- Turns an encoder's shaft from a motor's shaft without backlash. The two axes may lie a few hundredths of a millimetre apart.
- Datum: the motor shaft's end face, distances towards the encoder.
- Motor shaft: 10 across, with a slot 3 wide and 3.4 deep right across it. Each flank is true within 0.02. A 60° centre, 6.3 across at the end face, takes the middle out of both flanks.
- Encoder hub: front face at 1.8, 9 across, two flats 5 apart, each within 0.02, running back to 5.0. At 5.3 stands a bearing that must not be touched.
- Room: 20 across.
- Load: about 16 N mm, to speed up the encoder's disc, hub and shaft (1.05e-7 kg m²) when the motor's 5 N m peak turns its bare rotor at 154,000 rad/s². Bearing drag is far less. Up to 6,000 rpm both ways, up to 120 °C. It slides a little at every turn, greased.
- It must float endwise, with nothing to fasten. 30,000 a year.

Two shafts slightly out of line call for a cross that slides both ways: a tongue in the slot and, at right angles to it, a fork over the flats. Plain fits would need play to slide, and play is a reading error. So each has one stiff jaw, 1.2 mm thick, that sets the angle, and one 0.7 mm lip that springs against the other side and holds the jaw on its flank with about 6 N. At nominal size the fork, 7.4 mm long and so the weaker of the two, takes 6 × 3.7 = 22 N mm before its jaw swings off the flat, against 16 at full acceleration.

The lips are bent by 0.11 at the tongue and 0.14 at the fork, more than slot and flats can vary. They touch only with a bead at the tip.

But their force falls with the bend. Flats at their thinnest take 0.04 off the fork's 0.14, and heat, which opens it, another 0.02. That leaves 6 × 0.08 / 0.14 = 3.4 N, or 13 N mm: at full acceleration the jaw swings off the flat, and the reading is wrong. A bead out of place by its own tolerance, 0.045, leaves less still, at the tongue too. So the part as drawn misses the brief. The lips must be 0.9 thick, which makes them about twice as stiff, and their beads must be milled along with their backs, to within 0.02. At worst the fork then keeps 12 × 0.06 / 0.14 = 5.1 N, or 19 N mm, and the tongue, 8.4 long, 12 × 0.05 / 0.11 = 5.5 N, or 23 N mm. How much of that is left after long use at 120 °C has still to be measured.

The disc between is 11 across and 1.2 thick, which leaves 0.3 mm of end play on each side. Pushed against the hub, the 3.2 mm fork still stops 0.3 short of the bearing.

PPSU, in a bearing grade with PTFE, keeps its spring at 120 °C. It is moulded, and the lips' backs are then milled, because they are thinner than the mould fills.

The model, in CadQuery:

```python
"""Coupling cross. z = 0 is the disc's motor side, 0.3 from the motor shaft's end face in mid-float; +Z points to the encoder."""

import cadquery as cq

SLOT_W = 3
CROSS_D = 11
CROSS_T = 1.2
HUB_FLATS = 5
JAW_H, JAW_T, JAW_LEAD, TONGUE_L, FORK_L = 3.2, 1.2, 0.3, 8.4, 7.4
LIP_T, LIP_CLEAR, TONGUE_NIP, FORK_NIP = 0.7, 0.1, 0.11, 0.14  # each lip is bent by its nip, and holds the stiff jaw on its flank with about 6 N; the fork opens when hot
LIP_CREST = JAW_H - JAW_LEAD - 0.1


def jaw_section(flank, way):
    """The stiff jaw, which carries the torque; way points from the flank into the plastic."""
    return [(flank + way * y, z) for y, z in ((0, 0), (0, JAW_H - JAW_LEAD), (JAW_LEAD, JAW_H), (JAW_T - 0.04, JAW_H), (JAW_T, 0))]


def lip_section(flank, way, nip, stock):
    """The springy lip, which bears by the bead at its tip only."""
    clear, crest = LIP_CLEAR, LIP_CREST
    points = ((clear, 0), (clear + 0.02, crest - 0.6), (-nip, crest - 0.1), (-nip, crest), (JAW_LEAD - nip, JAW_H), (clear + LIP_T + 0.9 * stock, JAW_H), (clear + LIP_T + stock, 0))
    return [(flank + way * y, z) for y, z in points]


stock = 0

tongue_seat = cq.Plane(origin=(0, 0, 0), xDir=(0, -1, 0), normal=(1, 0, 0))
fork_seat = cq.Plane(origin=(0, 0, CROSS_T), xDir=(-1, 0, 0), normal=(0, 1, 0))

cross = cq.Workplane("XY").circle(CROSS_D / 2).extrude(CROSS_T)
for seat, half, way, length, nip, back in (
    (tongue_seat, SLOT_W / 2, -1, TONGUE_L, TONGUE_NIP, 1.5 * stock),
    (fork_seat, HUB_FLATS / 2, 1, FORK_L, FORK_NIP, stock / 2),
):
    jaw = cq.Workplane(seat).polyline(jaw_section(-half, -way)).close().extrude(length / 2, both=True)
    lip = cq.Workplane(seat).polyline(lip_section(half, way, nip, back)).close().extrude(length / 2, both=True)
    cross = cross.union(jaw).union(lip)

result = cross
```
